A drone's power button needs a glowing surround that shows the aircraft is on. The same piece keeps the button from falling out. Heights count from the flat seat on the underside of the lid.

- Lid: 10.2 mm hole; outer surface 2.0 mm above the seat; flat seat 12.9 mm across.
- Button: 7.3 mm stem through the middle, with a 9.1 mm flange whose top rests 1.5 mm below the seat. It moves down 0.25 mm and must float freely by at least 0.4 mm upward.
- Lamp: on a board 9.2 mm below the seat.
- The piece goes in from inside the lid and must withstand a finger's push from outside.
- Indoor and dry outdoor use.
- 50,000 a year.

Light has to travel from below to the outer face, so the ring is polycarbonate, injection moulded and glued to the lid.

A 10 mm barrel fills the lid's hole with 0.1 mm a side and ends 0.1 mm proud of the surface. Below the seat a flange, 12.6 mm across and 1 mm thick, gives the glue its area and stops the ring from coming out upward.

The 7.7 mm bore leaves the button's stem 0.2 mm a side, yet overlaps its 9.1 mm flange by 0.7 mm, so the button is captive. The flange's underside stays 0.5 mm above the button's flange, which keeps the two from touching when parts vary. A 0.3 mm bevel at the bottom of the bore guides the stem in when the lid is lowered over it.

CAD program (FreeCAD, mm):

```python
"""Light ring. Clear ring round the button, lit by the lamp on the main board; z = 0 is its seat."""

import FreeCAD as App
import Part
from FreeCAD import Vector

PLAY = 0.2  # between mouldings that pass each other
BUTTON_D = 7.3
RING_D = 10
BUTTON_TOP = 48.2
RING_SEAT = 46.2
LEAD_IN = 0.3

top, bore = BUTTON_TOP + 0.1 - RING_SEAT, BUTTON_D / 2 + PLAY
profile = Part.makePolygon([
    Vector(bore, 0, LEAD_IN - 1),
    Vector(bore + LEAD_IN, 0, -1),
    Vector(RING_D / 2 + 1.3, 0, -1),
    Vector(RING_D / 2 + 1.3, 0, 0),
    Vector(RING_D / 2, 0, 0),
    Vector(RING_D / 2, 0, top - 0.3),
    Vector(RING_D / 2 - 0.3, 0, top),
    Vector(bore, 0, top),
    Vector(bore, 0, LEAD_IN - 1),
])
ring = Part.Face(profile).revolve(Vector(0, 0, 0), Vector(0, 0, 1), 360)

result = ring
Part.show(result)
```
